A spacer is needed between the front plate and the body of a chromatography valve, around a turning seal disc. Positions are from the axis; angles run anticlockwise from the right, seen from the front.
- Plate and body are 44 mm across and must sit 3 mm apart, parallel, under three M4 screws at about 2.5 kN each.
- Screws at 90, 205 and 335°, and 3 mm locating pins at 0 and 180°, all on a 35.8 mm circle.
- The disc is 16 mm across and may run 0.1 mm off centre.
- A sleeve in the body, with a flat end from 15.9 to 17.3 mm across, must not come out forwards.
- Leaks collect in the body between 9 and 11 mm from the axis. They must reach a 2 mm wide slot in the plate at 270°.
- Salt buffers and solvents; 500 a year.

Thickness and parallelism matter most, since this ring sets the plate square to the body. It is a plain open disc, turned from 316L, drilled, tumbled and lapped on both faces to 3 mm. 316L stands up to salty leaks; a 2 µm DLC coat adds almost nothing to the thickness.

The bore is a compromise. At 16.8 mm it clears the disc by 0.4 mm a side, or 0.3 with the disc off centre, and still overlaps the sleeve's flat end by about 0.2 mm all round.

The pins locate the plate directly in the body, so the ring only needs loose holes: 3.1 mm for the pins and 4.5 mm for the screws.

A 1.5 mm hole at 270°, 10.4 mm from the axis, opens over the place where leaks collect and lets them into the plate's slot. The outer edges are broken 0.15 mm.

The part in CadQuery (millimetres):

```python
"""Stator ring."""

from math import cos, radians, sin
import cadquery as cq

VALVE_D = 44
RIM_EDGE = 0.15  # the same as on the front plate's rim
SCREW_CIRCLE, SCREW_ANGLES = 35.8, (90, 205, 335)
CLEAR_D = 4.5
DOWEL_ANGLES = (0, 180)  # on the screw circle
RING_T = 3
RING_BORE, RING_DOWEL_D = 16.8, 3.1
WEEP_D, WEEP_R = 1.5, 10.4  # lets leaks out of the body into the plate's slot


def on_circle(d, angles):
    return [(d / 2 * cos(radians(a)), d / 2 * sin(radians(a))) for a in angles]


ring = (
    cq.Workplane("XY")
    .circle(VALVE_D / 2)
    .extrude(-RING_T)
    .edges("%CIRCLE")
    .chamfer(RIM_EDGE)
    .faces(">Z")
    .workplane(origin=(0, 0, 0))
    .hole(RING_BORE)
    .pushPoints(on_circle(SCREW_CIRCLE, SCREW_ANGLES))
    .hole(CLEAR_D)
    .pushPoints(on_circle(SCREW_CIRCLE, DOWEL_ANGLES))
    .hole(RING_DOWEL_D)
    .pushPoints([(0, -WEEP_R)])
    .hole(WEEP_D)
)

result = ring
```
